Design the running surface for the wheels of a ceiling-rail robot: four wheels each, 200 a year. It goes on a steel hub 38 mm in diameter and 14 mm wide, with a groove 4 mm wide and 35 mm in diameter round its middle. The wheel rolls on a smooth aluminium track inside a channel with 50 mm between track and upper lip. The driven wheel turns at 210 rpm and must give at least 0.5 m/s; it carries 131 N and has to pass on 55 N without slipping, indoors and dry.

Speed sets the size: 0.5 m/s at 210 rpm needs at least 45.5 mm. I choose 46 mm, which gives 0.506 m/s and leaves 4 mm under the channel's lip.

The tread is TPU, moulded straight onto the hub. I count on a friction of 0.6 against aluminium, so 131 N grips 79 N where 55 N is asked. Moulding on also fills the hub's groove, and the ring this forms inside the tread keeps it from creeping sideways off the hub. The groove is round, so it doesn't keep the tread from turning on the hub, and TPU doesn't bond to bare steel. The hub's rim is therefore degreased, blasted and coated with a bonding agent for TPU before moulding. The 55 N at the track are 67 N at the hub's 38 mm, under 0.1 N/mm² over the rim, which is little for such a bond. The rubber is 4 mm thick over the hub and 5.5 mm in the groove. It covers the hub's full 14 mm, and both outer edges are bevelled by 1 mm. One small mould serves all four wheels.

The model, in CadQuery:

```python
"""Tread."""

import cadquery as cq

WHEEL_D = 46
WHEEL_W = 14
HUB_D = 38
HUB_GROOVE, HUB_GROOVE_W = 35, 4  # keys the tread
HUB_RIM = [(HUB_D, 0), (HUB_D, (WHEEL_W - HUB_GROOVE_W) / 2), (HUB_GROOVE, (WHEEL_W - HUB_GROOVE_W) / 2),
           (HUB_GROOVE, (WHEEL_W + HUB_GROOVE_W) / 2), (HUB_D, (WHEEL_W + HUB_GROOVE_W) / 2), (HUB_D, WHEEL_W)]


def half_section(*points):
    """Half the section of a round piece, from (diameter, z), ready to revolve about z."""
    return cq.Workplane("XZ").polyline([(d / 2, z) for d, z in points]).close()


tread = half_section(
    (WHEEL_D - 2, 0), (WHEEL_D, 1), (WHEEL_D, WHEEL_W - 1), (WHEEL_D - 2, WHEEL_W), *HUB_RIM[::-1]
).revolve(360, (0, 0, 0), (0, 1, 0))

result = tread
```
